The last gear before a micro servo's output takes the train's highest tooth force. It spins on a fixed 0.6 mm steel pin, on top of another gear whose end face is the height datum, under a cover at 4.25 mm. An 8-tooth pinion of module 0.2, 25°, tip radius 1.05 mm, drives it from an axis 3.075 mm away, with teeth up to 1.45 mm. On that same axis it drives the output's 23-tooth wheel, also module 0.2, tip radius 2.43 mm, which fills the heights from 1.45 to 4.05 mm.

Each step should be close to 2.9:1. The output wheel sees 16.7 mN·m at stall. Heights are held to 0.02 mm and nothing may be shimmed; 200,000 are made each year.

The output wheel's working radius is 2.28 mm, so the last mesh carries 16.7 / 2.28 = 7.3 N. This gear's 8-tooth pinion meets the output over nearly the whole 2.6 mm of its face, which keeps the estimated tooth stress at 37 MPa or less. PA6 yields at 45 when conditioned. That margin is thin and goes to a stall test.

Friction aside, the incoming force is about 2.9 times smaller, so the 23-tooth wheel is only 1.2 mm thick. It ends 0.25 mm below the output's wheel, which leaves room for end play.

The gear is 4.05 mm high and has 0.2 mm free under the cover, so it needs no shim. Its 0.62 mm bore runs the full length and keeps it upright on the pin. It is injection moulded in one piece, with rounded tooth roots and a chamfered upper end that lets the output gear slide into mesh.

CAD program (CadQuery, mm):

```python
"""Third gear."""

import math
import cadquery as cq

WALL = 0.5
GATE_WELL_D = 0.7
GATE_WELL_DEPTH = 0.1
GATE_WELL_AT = (0, 1.55)
CLEAR = 0.1
LEAD_IN = 0.1
END_PLAY = 0.2  # of each gear stack, 0.12 to 0.28 at the limits
MOTOR_L = 8.0
MOTOR_Z = WALL + CLEAR + MOTOR_L
PIN_CENTRES = 3.075


class Mesh:
    def __init__(self, pinion, wheel, module, angle, centres, pinion_addendum, wheel_addendum, pinion_thickness, backlash):
        self.pinion = pinion
        self.wheel = wheel
        self.module = module
        self.angle = angle
        self.centres = centres
        # the last four in modules
        self.pinion_addendum = pinion_addendum
        self.wheel_addendum = wheel_addendum
        self.pinion_thickness = pinion_thickness
        self.backlash = backlash


SLOW_MESH = Mesh(8, 23, 0.2, 25, PIN_CENTRES, 1.25, 0.65, 1.9, 0.05)
TIP_CLEARANCE = 0.2  # in modules
GEAR_1_FACE, GEAR_2_FACE, GEAR_3_FACE, OUTPUT_FACE = 0.5, 0.55, 1.2, 2.6
GEAR_GAP, TOOTH_CHAMFER = 0.25, 0.2  # the gap between the wheels takes the end play
THRUST_H = 0.2
DECK_Z = MOTOR_Z
GEAR_1_Z = DECK_Z + THRUST_H
GEAR_2_Z = GEAR_1_Z + GEAR_1_FACE + GEAR_GAP
GEAR_3_Z = GEAR_2_Z + GEAR_2_FACE + GEAR_GAP
OUTPUT_Z = GEAR_3_Z + GEAR_3_FACE + GEAR_GAP
STOP_Z = OUTPUT_Z + OUTPUT_FACE + END_PLAY  # underside of the top cover's block
PIN_D = 0.6
GEAR_PLAY = 0.02


def polar(radius, degrees):
    return radius * math.cos(math.radians(degrees)), radius * math.sin(math.radians(degrees))


def involute(angle):
    return math.tan(angle) - angle


def tip_radii(mesh):
    return mesh.module * (mesh.pinion / 2 + mesh.pinion_addendum), mesh.module * (mesh.wheel / 2 + mesh.wheel_addendum)


def gear_outline(mesh, teeth, tip_r, mate_tip_r, thickness, turn):
    """Involute teeth with fully rounded roots, the first on +X before the turn; the thickness is in modules."""
    alpha = math.radians(mesh.angle)
    base_r = mesh.module * teeth / 2 * math.cos(alpha)
    root_r = mesh.centres - mate_tip_r - TIP_CLEARANCE * mesh.module

    def pressure(radius):
        return math.acos(min(1, base_r / radius))

    def half_angle(radius):
        return math.degrees(thickness / teeth + involute(alpha) - involute(pressure(radius)))

    # the root's round meets both flanks on a tangent
    fillet_r = root_r
    for _ in range(5):
        gap = math.radians(180 / teeth - half_angle(fillet_r))
        fillet_r = root_r / math.cos(gap) + fillet_r * math.tan(gap) * math.tan((math.pi / 2 - pressure(fillet_r) - gap) / 2)
    foot_r = max(base_r, fillet_r)
    flank = [foot_r + (tip_r - foot_r) * k / 4 for k in range(5)]

    outline = cq.Workplane("XY").moveTo(*polar(fillet_r, turn - half_angle(foot_r)))
    for k in range(teeth):
        middle = turn + 360 * k / teeth
        up = [polar(r, middle - half_angle(r)) for r in flank]
        down = [polar(r, middle + half_angle(r)) for r in reversed(flank)]
        if foot_r > fillet_r:
            outline = (
                outline.lineTo(*up[0])
                .threePointArc(up[1], up[2])
                .threePointArc(up[3], up[4])
                .lineTo(*down[0])
                .threePointArc(down[1], down[2])
                .threePointArc(down[3], down[4])
                .lineTo(*polar(fillet_r, middle + half_angle(foot_r)))
            )
        else:
            outline = outline.threePointArc(up[2], up[4]).lineTo(*down[0]).threePointArc(down[2], down[4])
        outline = outline.threePointArc(polar(root_r, middle + 180 / teeth),
                                        polar(fillet_r, middle + 360 / teeth - half_angle(foot_r)))
    return outline.close()


def wheel_outline(mesh, toward):
    """A wheel stands with a gap toward its pinion, in that direction."""
    (pinion_r, wheel_r), teeth, alpha = tip_radii(mesh), mesh.pinion + mesh.wheel, math.radians(mesh.angle)
    working = math.acos(mesh.module * teeth / 2 * math.cos(alpha) / mesh.centres)
    thickness = math.pi - mesh.pinion_thickness - mesh.backlash + teeth * (involute(working) - involute(alpha))
    return gear_outline(mesh, mesh.wheel, wheel_r, pinion_r, thickness, toward + 180 / mesh.wheel)


def end_chamfer(radius, size):
    """The ring that chamfers the teeth of that tip radius, where they end at z = 0."""
    return (
        cq.Workplane("XZ")
        .polyline([(radius - size, 0), (radius + size, -2 * size), (radius + size, 0)])
        .close()
        .revolve(360, (0, 0, 0), (0, 1, 0))
    )


def pinion_teeth(mesh, height, toward):
    """A pinion stands with a tooth toward its wheel; its end is chamfered, for the wheel to slide into mesh."""
    pinion_r, wheel_r = tip_radii(mesh)
    outline = gear_outline(mesh, mesh.pinion, pinion_r, wheel_r, mesh.pinion_thickness, toward)
    ring = end_chamfer(pinion_r, TOOTH_CHAMFER)
    return outline.extrude(height).cut(ring.translate((0, 0, height)))


def gate_well():
    return cq.Workplane(
        obj=cq.Solid.makeCone(GATE_WELL_D / 2, GATE_WELL_D / 2 - GATE_WELL_DEPTH, GATE_WELL_DEPTH)
    ).translate((*GATE_WELL_AT, 0))


def seat(d, depth):
    """A hole of that depth with a lead-in, from z = 0 upward."""
    return (
        cq.Workplane("XZ")
        .polyline([(0, 0), (d / 2 + LEAD_IN, 0), (d / 2, LEAD_IN), (d / 2, depth), (0, depth)])
        .close()
        .revolve(360, (0, 0, 0), (0, 1, 0))
    )


def compound_gear(wheel, face, pinion, height, shaft_d):
    """A wheel with its pinion on top, free on a shaft."""
    return (
        wheel.extrude(face)
        .union(pinion)
        .cut(seat(shaft_d + GEAR_PLAY, height))
        .cut(gate_well())
    )


height = STOP_Z - END_PLAY - GEAR_3_Z

result = compound_gear(wheel_outline(SLOW_MESH, 0), GEAR_3_FACE, pinion_teeth(SLOW_MESH, height, 0), height, PIN_D)
```
